Hold a fan motor in the middle of a wall-hung machine. Take the motor's axis as datum: x along it from the motor's middle, y up, z out from the wall.

The motor is 95 mm across and 82 mm long. On each side a rubber ring, 44 mm across and 10 mm wide, is centred at x = ±49, with a groove 39 mm across and 3.1 mm wide. Motor and wheels must go in from the front. They weigh 36 N, acting toward −y, and turn at 22.5 Hz with up to 1.1 N·m of reaction.

Steel straps, 10 mm wide and 0.8 mm thick, close over each ring. Their inner faces are at y = ±22, and each has a window 3.6 mm wide whose wall-side edge, at z = −18, must hook on. A separate brace may take up the room between z = −83 and −50.

The mounting face is at z = −98.2, with M4 screws at x = ±35, y = ±20. Dry indoor air. 8,000 a year.

I bend a U from 3 mm galvanised steel. Its uprights stand at x = ±49 and drop into the rings' 3.1 mm grooves, so the sheet's edge locates the motor lengthwise without more parts.

Each upright ends in an open seat 39 mm across, which lets the motor in from the front. Beside it are lugs for the straps. A 1.5 mm lip at each lug's outer end keeps the strap's window from slipping off.

The weight acts in the plane of the uprights, where they are strong. At the foot, 56 mm wide, 18 N at 95 mm gives 1,710 / 1,568 = 1.1 MPa. Sway along the axis bends the 3 mm thickness instead, which is why the brace is needed.

At 8,000 a year a progressive die pierces, notches and bends the piece from strip. The 8 mm hole in the foot is its pilot. The bends have a 4 mm inside radius.

The model, in FreeCAD:

```python
"""Cradle."""

import math

import FreeCAD as App
import Part
from FreeCAD import Vector

CLEAR = {2.9: 3.2, 3: 3.4, 3.5: 4, 4.2: 4.5}  # holes for ISO 1478 tapping screws and M3; the largest also passes M4
SHEET = 0.8
BACK = 16
FLOOR = BACK + SHEET
AXIS_Z = 117
BAY = 65
TRAY = 2
DECK = FLOOR + TRAY
RING_X = 49
RING_D = 44
SEAT_D = 39
CRADLE_SHEET, CRADLE_BEND, CRADLE_FOOT, CRADLE_NECK, CRADLE_HEAD, CRADLE_PILOT = 3, 4, 56, 36, 43, 8
CRADLE_SCREWS = [(x, y) for x in (-35, 35) for y in (-20, 20)]
LUG_DROP = 18


def block(length, bottom, radius):
    """A block from the bottom up to the motor's axis, its two lower edges rounded."""
    width = CRADLE_FOOT + 2
    box = Part.makeBox(length, width, -bottom, Vector(-length / 2, -width / 2, bottom))
    lower = [e for e in box.Edges
             if abs(e.CenterOfMass.z - bottom) < 1e-6 and abs(e.CenterOfMass.y) < 1e-6]
    return box.makeFillet(radius, lower)


def cradle_sheet():
    """The bent sheet: a floor and two uprights."""
    bottom = DECK - AXIS_Z
    outer = block(2 * RING_X + CRADLE_SHEET, bottom, CRADLE_BEND + CRADLE_SHEET)
    inner = block(2 * RING_X - CRADLE_SHEET, bottom + CRADLE_SHEET, CRADLE_BEND)
    return outer.cut(inner)


def cradle_edge():
    """Half of an upright from its foot to the horn of the seat: y, z from the motor's axis, and corner radius."""
    foot, neck, head, hook = CRADLE_FOOT / 2, CRADLE_NECK / 2, CRADLE_HEAD / 2, RING_D / 2 + SHEET + 0.6
    return [(foot, -85, 10), (neck, -28, 10), (neck, -LUG_DROP, 1.5), (hook, -LUG_DROP, 0.4), (hook, -LUG_DROP - 1.5, 1),
            (foot, -LUG_DROP - 1.5, 1.5), (foot, -LUG_DROP + 6, 2), (head, -LUG_DROP + 6, 1.5), (head, -8, 0)]


half = [(CRADLE_FOOT / 2, -AXIS_Z, 0), *cradle_edge()]
corners = half + [(-y, z, r) for y, z, r in reversed(half)]

points = [Vector(-BAY, y, z) for y, z, r in corners]
edges = []
last = points[-1]  # a sharp corner
for i, (y, z, r) in enumerate(corners):
    corner = points[i]
    if r:
        back = (points[i - 1] - corner).normalize()
        ahead = (points[(i + 1) % len(points)] - corner).normalize()
        angle = back.getAngle(ahead) / 2
        reach = r / math.tan(angle)
        start = corner + back * reach
        end = corner + ahead * reach
        middle = corner + (back + ahead).normalize() * (r / math.sin(angle) - r)
        edges.append(Part.LineSegment(last, start).toShape())
        edges.append(Part.Arc(start, middle, end).toShape())
        last = end
    else:
        edges.append(Part.LineSegment(last, corner).toShape())
        last = corner

upright = Part.Face(Part.Wire(edges)).extrude(Vector(2 * BAY, 0, 0))
seat = Part.makeCylinder(SEAT_D / 2, 2 * BAY + 2, Vector(-BAY - 1, 0, 0), Vector(1, 0, 0))
upright = upright.cut(seat)

below = DECK - AXIS_Z - 1
holes = [Part.makeCylinder(CLEAR[4.2] / 2, CRADLE_SHEET + 2, Vector(x, y, below)) for x, y in CRADLE_SCREWS]
holes.append(Part.makeCylinder(CRADLE_PILOT / 2, CRADLE_SHEET + 2, Vector(0, 0, below)))

result = cradle_sheet().common(upright).cut(holes).removeSplitter()
Part.show(result)
```
